The arm of a service robot is a plastic shell round a steel tube. At the shoulder, this part holds the shell to the steel. Datum: the shoulder's axis, which runs sideways through the torso. A steel tongue, 5 mm thick and 48 mm high, carries the arm's load and passes through the part from 0 to 5 mm behind the axis. The shell's flat inner wall has a 52 mm hole on the axis, and the part bears on that wall from inside the arm. Two leads with plugs 8 mm over their corners pass 17 mm ahead of the axis and must not chafe. A guest can push the shell with 80 N at the elbow, 323 mm below. Each robot has two, which makes 300 a year.

The tongue carries the tray's load, so this piece only has to hold the shell. A flat disc of 3 mm steel, laser-cut, welds to the tongue and stays square while it does.

At 72 mm across, it laps 10 mm over the wall round the 52 mm hole. The shell is bonded to that ring. The push at the elbow gives 80 x 0.323 = 26 N m, about 1 MPa at the ring's edge, which a structural glue holds.

The slot is 5.4 x 48.4 mm, so the tongue slides through with 0.2 mm a side before welding. A 12 mm hole, 17 mm ahead of the axis, takes a snap-in bush with a bore of about 9 mm; the plugs pass it, and the leads never touch the steel edge. Slot and hole both lie inside the 52 mm circle, clear of the shell.

The model, in build123d:

```python
"""Shoulder flange."""

from build123d import *

STEEL_T = 3
SHOULDER_T = 5
SHOULDER_FLANGE = 72
TONGUE = (48, 48)
SHOULDER_LEAD = (-17, 0)
LEAD_HOLE = 12


def plate(outline, thick, holes=()):
    """A flat piece on z = 0; holes is a list of (diameter, places)."""
    with BuildPart() as flat:
        extrude(outline, thick, dir=(0, 0, 1))
        for d, places in holes:
            with Locations(*places):
                Hole(d / 2)
    return flat.part


with BuildSketch() as outline:
    Circle(SHOULDER_FLANGE / 2)
    with Locations((SHOULDER_T / 2, 0)):
        Rectangle(SHOULDER_T + 0.4, TONGUE[1] + 0.4, mode=Mode.SUBTRACT)

result = plate(outline.sketch, STEEL_T, [(LEAD_HOLE, [SHOULDER_LEAD])])
```
